- One of six straps that hang an inflated ball under a landing foot's plastic cup.
- Ball: 256 mm wide. Its side is an arc of 100 mm radius, centred 28 mm from the upright axis. Angles below are on that arc, 0° at mid-height.
- Below, a 1 mm cloth cap covers the ball up to −14°; the strap is to be sewn to it.
- Above, the cup's rim sits at 50°. Every 60° it has a bar 12 mm wide and up to 4.4 mm thick, with a slot 24 × 4 mm behind it. The bar stands at least 2.6 mm off the ball, which leaves room for a strap under it.
- The ball's valve lies midway between two straps. A flat ball must come out between straps without unpicking any.
- Pull: 500 N sideways on the foot, at worst all on one strap.
- Indoor floor, some scuffing. 36 a year.

Webbing follows the ball and needs no fittings, so the strap is a plain length, 22 mm wide and 1 mm thick, cut by laser. It passes the 24 mm slot with 1 mm free on each side. If one strap takes the whole 500 N, that is 500/22 = 23 MPa, low for woven webbing; the seams are to be pull-tested.

The lower end starts at −35°, so it overlaps the cloth cap by about 37 mm for the seam. From there the strap runs up the ball, over the outside of the rim's bar, through the slot and back under the bar. Its end lies under the strap for 36 mm and is box-stitched to it. That closed loop can't slip, and the folded end lies flat against the ball.

At 22 mm wide, six straps leave wide gaps round the ball, enough for the valve and for a deflated ball to be drawn out.

The model, in CadQuery:

```python
"""Ball strap. Rises from the cap round the ball, loops round the cup's rim and comes back under itself. Its ends are stitched before the ball, let down, passes between two straps."""

from math import acos, atan2, cos, degrees, hypot, radians, sin
import cadquery as cq


def sind(angle):
    return sin(radians(angle))


def cosd(angle):
    return cos(radians(angle))


def polar(radius, angle):
    return radius * cosd(angle), radius * sind(angle)


BALL_R = 128
BALL_SIDE_R = 100
BALL_BLEND = 50
BALL_SHIFT = BALL_R - BALL_SIDE_R
CAP_T = 1
CUP_WALL = 7
STRAP_W = 22
STRAP_T = 1
STRAP_FROM = -35
STRAP_BEND_R = 1.5
STRAP_LAP, STRAP_GAP = 36, 0.05  # the end lies back under the strap, and is box-stitched to it
STRAP_BAR = 12
STRAP_GROOVE = 2.6


def meeting(p, angle, q, other):
    """Where the lines through p and q at these angles cross."""
    run = ((q[0] - p[0]) * sind(other) - (q[1] - p[1]) * cosd(other)) / sind(other - angle)
    return p[0] + run * cosd(angle), p[1] + run * sind(angle)


def cup_rim(along, out):
    """A place in the cup's section: up the ball from the rim, and out from the ball."""
    x, z = polar(BALL_SIDE_R + out, BALL_BLEND)
    return BALL_SHIFT + x - along * sind(BALL_BLEND), z + along * cosd(BALL_BLEND)


STRAP_R = BALL_SIDE_R + CAP_T  # inside radius where it lies on the cap
STRAP_KNEE = cup_rim(STRAP_BAR - 0.8, CUP_WALL - 0.8)  # centre of its bend into the slot
STRAP_HEEL = cup_rim(STRAP_BAR - 0.8, STRAP_GROOVE + STRAP_BEND_R)  # and of its bend back under the bar
STRAP_SPAN = hypot(STRAP_KNEE[0] - BALL_SHIFT, STRAP_KNEE[1])
STRAP_TO = degrees(atan2(STRAP_KNEE[1], STRAP_KNEE[0] - BALL_SHIFT) - acos((STRAP_R - STRAP_BEND_R) / STRAP_SPAN))
TAIL_R = STRAP_R - STRAP_GAP - STRAP_T  # inside radius of the end that lies between strap and ball
TAIL_KINK = meeting(cup_rim(0, STRAP_GROOVE - STRAP_T - STRAP_BEND_R), BALL_BLEND + 90, (BALL_SHIFT + (TAIL_R - STRAP_BEND_R) / cosd(STRAP_TO), 0), STRAP_TO + 90)  # where it meets the strap
TAIL_RUN = TAIL_KINK[1] * cosd(STRAP_TO) - (TAIL_KINK[0] - BALL_SHIFT) * sind(STRAP_TO)  # the straight part of the lap
STRAP_BENDS = [((BALL_SHIFT, 0), STRAP_R, STRAP_FROM, STRAP_TO), (STRAP_KNEE, STRAP_BEND_R, STRAP_TO, BALL_BLEND + 90), (STRAP_HEEL, STRAP_BEND_R, BALL_BLEND + 90, BALL_BLEND + 180),
               (TAIL_KINK, STRAP_BEND_R, BALL_BLEND, STRAP_TO), ((BALL_SHIFT, 0), TAIL_R, STRAP_TO, STRAP_TO - degrees((STRAP_LAP - TAIL_RUN) / TAIL_R))]  # centre, inside radius, from, to

# along one face of the strap, and back along the other
there = [(centre, r if end > start else r + STRAP_T, start, end) for centre, r, start, end in STRAP_BENDS]
back = [(centre, r + STRAP_T if end > start else r, end, start) for centre, r, start, end in reversed(STRAP_BENDS)]

profile = cq.Workplane("XZ")
for i, ((x, z), r, start, end) in enumerate(there + back):
    first, middle, last = [(x + r * cosd(a), z + r * sind(a)) for a in (start, (start + end) / 2, end)]
    profile = profile.lineTo(*first) if i else profile.moveTo(*first)
    profile = profile.threePointArc(middle, last)

strap = profile.close().extrude(STRAP_W / 2, both=True)

result = strap
```
